Twelve motor controllers in a drone draw their current from a common conductor round the hub. This piece is the negative one. Radii are from the hub's centre.

1. Current arrives on two M6 studs at radius 69, at 90° and 270°. Each brings 565 A for ten seconds.
2. Twelve sockets take 94 A each. Their solder tails, 5 mm wide, reach from radius 63 to 70 at 0°, 60°, 120° and so on, one on each face.
3. Four plastic arms support it at radius 69, at 30°, 150°, 210° and 330°, with pilot bores for 2.9 mm screws.
4. Insulating ribs end at radius 61.7, and plastic posts begin at 78.
5. Make 40 a year.

A closed ring lets each stud feed both ways, so no section carries more than half of 565 A. I cut it from 2 mm copper sheet by laser, between radii 62 and 76. That leaves 0.3 mm to the ribs and 2 mm to the outer posts.

The 14 x 2 mm section is 28 mm². At 282 A it carries 10 A/mm², and warms by about 5 K in ten seconds even if no heat escapes.

Six holes are all it needs: two of 6.6 mm for the studs and four of 3.2 mm for the support screws. The small ones narrow the ring to 21.6 mm², but only 94 A passes there. Both faces stay flat for the solder tails, and tin plating helps them take solder.

The part in CadQuery (millimetres):

```python
"""Minus ring."""

import cadquery as cq

TAPPING_CLEAR = 3.2
LEG_ANGLES, POD_ANGLES = (30, 150, 210, 330), (270, 90)  # of the support screws, and of the studs
MINUS_R = 69
BUS_W = 14
BUS_T = 2
POWER_TAIL_D = 6


def turned(points, angles):
    """The points, repeated about the z axis at each angle."""
    return [cq.Vector(*p).rotateZ(a).toTuple()[:2] if False else _turn(p, a) for a in angles for p in points]


def _turn(p, a):
    return (cq.Location((0, 0, 0), (0, 0, 1), a) * cq.Location((*p, 0))).toTuple()[0][:2]


r = MINUS_R

result = (
    cq.Workplane("XY")
    .circle(r + BUS_W / 2)
    .circle(r - BUS_W / 2)
    .pushPoints(turned([(r, 0)], LEG_ANGLES))
    .circle(TAPPING_CLEAR / 2)
    .pushPoints(turned([(r, 0)], POD_ANGLES))
    .circle((POWER_TAIL_D + 0.6) / 2)
    .extrude(BUS_T)
)
```
